Cables cross a robot's elbow in a loop, and this bracket on the elbow housing holds their end. Take y along the elbow's axis, which runs 110 mm to the −x side and 166 mm below the mounting face. The housing has M8 threads at y = −58 and −22, and supports the part up to about y = 3. Two bought clamps, each with M6 screws 54 mm apart across x, belong at y = 20 and 240. A guard's foot needs M6 threads at x = 23, y = 70 and 190. As the elbow bends, a lug passes from y = 153 to 177 at up to 196 mm from the axis. The cables pull with up to 100 N. 100 a year.

All the interfaces lie in one plane, so a flat bar is enough. It is cut by laser from 8 mm S235, drilled and tapped in a jig and powder-coated. The clamps and the guard screw into the bar itself, with 8 mm of M6 thread and no nuts.

The bar is 76 mm wide and reaches from y = −76 to 258, just past the far clamp. Its −x edge would meet the passing lug, so a notch with slanted ends is cut in as far as x = 3. The notch's floor is 201 mm from the elbow's axis, about 5 mm clear of the lug, and leaves 6 mm on either side of it.

A pull of 100 N at the far clamp makes 26.2 Nm at the nearer 9 mm screw hole: 26,200 / 715 = 37 MPa. In the notch 35 mm of width remain, and the stress there is 25 MPa.

The model, in build123d:

```python
"""Cable bar."""

import math
from collections import namedtuple
from build123d import *

X, Y, Z, ORIGIN = Vector(1, 0, 0), Vector(0, 1, 0), Vector(0, 0, 1), Vector(0, 0, 0)
SIDES = (-1, 1)
SHOULDER_H = 5
SEAT_STOCK, RELIEF_W, RELIEF_DEPTH = 0.4, 4, 0.5  # of a rebated seat: stock left for the grinder; width and depth of the groove at the foot of its shoulder
CLAMP_HOLE = 27
SPOT_D = 22
ARM_PARTING = 165
LUG_SCREWS = (-58, -22)
BAR_T = 8
BAR_CLAMPS = (240, 20)
KEYS = {15: (5, 3, 2, 21), 22: (6, 3.5, 2.5, 32), 30: (8, 3, 2, 22), 35: (10, 5, 3, 56), 40: (12, 5, 3, 70), 45: (8, 3, 2, 22)}
PITCH = {3: 0.5, 4: 0.7, 5: 0.8, 6: 1, 8: 1.25, 10: 1.5, 12: 1.75, 16: 2, 20: 2.5}
CLEAR = {3: 3.4, 4: 4.5, 5: 5.5, 6: 6.6, 8: 9, 10: 11, 12: 13.5, 16: 17.5, 20: 22}
GROOVES = {15: (14.3, 1.1), 35: (33, 1.6)}  # DIN 471 by shaft: diameter and width
LEAD_IN = 0.5
EDGE_BREAK = 0.3  # on the cut edges of plates and covers that are too large to tumble


def outline(corners, inset=0):
    """A closed line through corners (u, v, radius), anticlockwise, drawn in by inset."""
    spots, bends = [Vector(c[0], c[1]) for c in corners], []
    for k, spot in enumerate(spots):
        a, b = (spot - spots[k - 1]).normalized(), (spots[(k + 1) % len(spots)] - spot).normalized()
        spot += Z.cross(a + b) * (inset / (1 + a.dot(b)))
        turn = math.atan2(a.cross(b).Z, a.dot(b))
        radius = max(corners[k][2] - math.copysign(1, turn) * inset, 1) if len(corners[k]) > 2 and corners[k][2] else 0
        leg = radius * math.tan(abs(turn) / 2)
        bends.append((spot - a * leg, spot + (b - a).normalized() * radius * (1 / math.cos(turn / 2) - 1), spot + b * leg) if radius else (spot,))
    edges = []
    for k, bend in enumerate(bends):
        edges += [Edge.make_line(bends[k - 1][-1], bend[0])] if (bends[k - 1][-1] - bend[0]).length > 1e-6 else []
        edges += [Edge.make_three_point_arc(*bend)] if len(bend) > 1 else []
    return Wire(edges)


def rect(u0, u1, v0, v1, radius=0):
    return [(u0, v0, radius), (u1, v0, radius), (u1, v1, radius), (u0, v1, radius)]


def centred(width, height, radius=0):
    return rect(-width / 2, width / 2, -height / 2, height / 2, radius)


def across(axis, at):
    """The sketch plane across an axis: (x, y) across Z, (x, z) across Y, (y, z) across X."""
    return Plane.XY.offset(at) if axis == Z else Plane.XZ.offset(-at) if axis == Y else Plane.YZ.offset(at)


def facing(at, way, key=None):
    return Plane(Vector(at), x_dir=key if key is not None else Y if abs(way.X) > 0.9 else X, z_dir=way)


def slab(corners, axis, start, end, draft=0, edge=0):
    """An outline extruded along an axis, with draft and a rounded edge at its end."""
    first = across(axis, start) * outline(corners)
    if draft:
        solid = Solid.make_loft([first, across(axis, end) * outline(corners, abs(end - start) * math.tan(math.radians(draft)))], ruled=True)
    else:
        solid = Solid.extrude(Face(first), axis * (end - start))
    return solid.fillet(edge, [e for e in solid.edges() if abs(e.center().dot(axis) - end) < 1e-4]) if edge else solid


def spun(corners, way=Z, at=ORIGIN):
    """Corners (radius, height, rounding) revolved about way."""
    side = facing(at, way).x_dir
    return Solid.revolve(Plane(Vector(at), x_dir=side, z_dir=side.cross(way)) * Face(outline(corners)), 360, Axis(Vector(at), way))


def rod(d, start, end, way=Z, at=ORIGIN):
    return Solid.make_cylinder(d / 2, end - start, facing(Vector(at) + way * start, way))


Faced = namedtuple("Faced", "at way size hole boss", defaults=(0, 0))  # size: a diameter, or (length, width)
Backed = namedtuple("Backed", "at way d hub")  # the hidden face of a flange
Rebated = namedtuple("Rebated", "at way length width")  # a seat along X, with its shoulder on the +Y side; at: the middle of the corner
Flanked = namedtuple("Flanked", "at way out length height")  # a wall that the side of the cutter makes; at: the middle of its foot; out: the way it faces
Spotted = namedtuple("Spotted", "spots way d", defaults=(SPOT_D,))  # the faced tops of cast bosses
Bored = namedtuple("Bored", "at way d depth cored", defaults=(0,))
Drilled = namedtuple("Drilled", "spots way d depth head", defaults=(None,))  # head: diameter and depth of a counterbore
Tapped = namedtuple("Tapped", "spots way d depth through pitch", defaults=(False, None))
Reamed = namedtuple("Reamed", "spots way d depth through", defaults=(False,))
Keyseat = namedtuple("Keyseat", "shaft at")
Grooved = namedtuple("Grooved", "shaft at")
Recessed = namedtuple("Recessed", "d width at")  # a groove in a bore
Channelled = namedtuple("Channelled", "at way d width depth")  # a groove in a face; d: its outer wall
FACED_OFF, FACE_CORNER = 12, 25


def tools(cut):
    """What a feature takes away."""
    if isinstance(cut, Keyseat):
        width, depth, _, length = KEYS[cut.shaft]
        return [slab(rect(-width / 2, width / 2, cut.at - length / 2, cut.at + length / 2, width / 2), X, cut.shaft / 2 - depth, cut.shaft)]
    if isinstance(cut, Grooved):
        d, width = GROOVES[cut.shaft]
        return [spun(rect(d / 2, cut.shaft / 2 + 1, cut.at, cut.at + width))]
    if isinstance(cut, Recessed):
        return [rod(cut.d, cut.at, cut.at + cut.width)]
    if isinstance(cut, Channelled):
        return [spun(rect(cut.d / 2 - cut.width, cut.d / 2, -cut.depth, 1), cut.way, cut.at)]
    if isinstance(cut, Faced) and isinstance(cut.size, tuple):
        return [facing(cut.at, cut.way) * slab(centred(*cut.size, FACE_CORNER), Z, 0, FACED_OFF)]
    if isinstance(cut, Faced):
        return [spun(rect(cut.boss / 2, cut.size / 2, 0, FACED_OFF), cut.way, cut.at)]
    if isinstance(cut, Rebated):
        side = [(-cut.width, 0), (-SEAT_STOCK - RELIEF_W, 0), (-SEAT_STOCK - RELIEF_W, -RELIEF_DEPTH), (-SEAT_STOCK, -RELIEF_DEPTH), (-SEAT_STOCK, 0), (0, 0), (0, SHOULDER_H), (-cut.width, SHOULDER_H)]
        return [facing(cut.at, cut.way) * slab(side, X, -cut.length / 2, cut.length / 2)]
    if isinstance(cut, Flanked):
        return [facing(cut.at, cut.way, cut.out) * slab(rect(0, FACED_OFF, -cut.length / 2, cut.length / 2), Z, 0, cut.height + 1)]
    if isinstance(cut, Backed):
        return [spun(rect(cut.hub / 2, cut.d / 2, -FACED_OFF, 0), cut.way, cut.at)]
    if isinstance(cut, Spotted):
        return [rod(cut.d, 0, FACED_OFF, cut.way, spot) for spot in cut.spots]
    r = cut.d / 2
    if isinstance(cut, Bored):
        return [spun([(0, -cut.depth), (r, -cut.depth), (r, -LEAD_IN), (r + LEAD_IN + 0.2, 0.2), (0, 0.2)], cut.way, cut.at)]
    side = [(0, -cut.depth - 1), (r, -cut.depth - 1), (r, 1), (0, 1)]
    if isinstance(cut, Drilled) and cut.head:
        side[2:] = [(r, -cut.head[1]), (cut.head[0] / 2, -cut.head[1]), (cut.head[0] / 2, 1), (0, 1)]
    elif isinstance(cut, Tapped) and not cut.through:
        pitch = cut.pitch or PITCH[cut.d]
        core, floor = r - pitch / 2, -cut.depth - 2 * pitch
        side[:2] = [(0, floor - 0.36 * core), (core, floor), (core, -cut.depth), (r, -cut.depth)]
    elif isinstance(cut, Reamed) and not cut.through:
        side[:2] = [(0, -cut.depth - 1 - 0.6 * r), (r - 0.1, -cut.depth - 1), (r - 0.1, -cut.depth - 0.5), (r, -cut.depth - 0.5)]
    return [spun(side, cut.way, spot) for spot in cut.spots]


def machine(cuts):
    if cuts:
        add([tool for cut in cuts.values() for tool in tools(cut)], mode=Mode.SUBTRACT)


def plate(corners, thickness, holes=(), windows=(), cuts={}, dressed=False):
    """A cut plate on z = 0, with round holes (x, y, diameter) and windows. dressed: its cut edges are broken."""
    with BuildPart() as part:
        with BuildSketch():
            add(Face(outline(corners)))
            for x, y, d in holes:
                with Locations((x, y)):
                    Circle(d / 2, mode=Mode.SUBTRACT)
            for window in windows:
                add(Face(outline(window)), mode=Mode.SUBTRACT)
        extrude(amount=thickness, dir=Z)
        if dressed:
            chamfer(part.faces().filter_by(Plane.XY).edges(), EDGE_BREAK)
        machine(cuts)
    return part.part


GUARD_X = 40
GUARD_FOOT = 17
GUARD_YS = (70, 190)
CABLE_BAR_CUTS = {"clamps": Tapped([(CLAMP_HOLE * a, y, BAR_T) for a in SIDES for y in BAR_CLAMPS], Z, 6, BAR_T, True),
                  "guard": Tapped([(GUARD_X - GUARD_FOOT, y, BAR_T) for y in GUARD_YS], Z, 6, BAR_T, True)}

notch = [(-38, ARM_PARTING + 42, 8), (3, ARM_PARTING + 18, 8), (3, ARM_PARTING - 18, 8), (-38, ARM_PARTING - 42, 8)]  # the lower arm's zeroing lug passes here

result = plate(rect(-38, 38, -76, BAR_CLAMPS[0] + 18, 8) + notch, BAR_T, [(0, y, CLEAR[8]) for y in LUG_SCREWS], cuts=CABLE_BAR_CUTS)
```
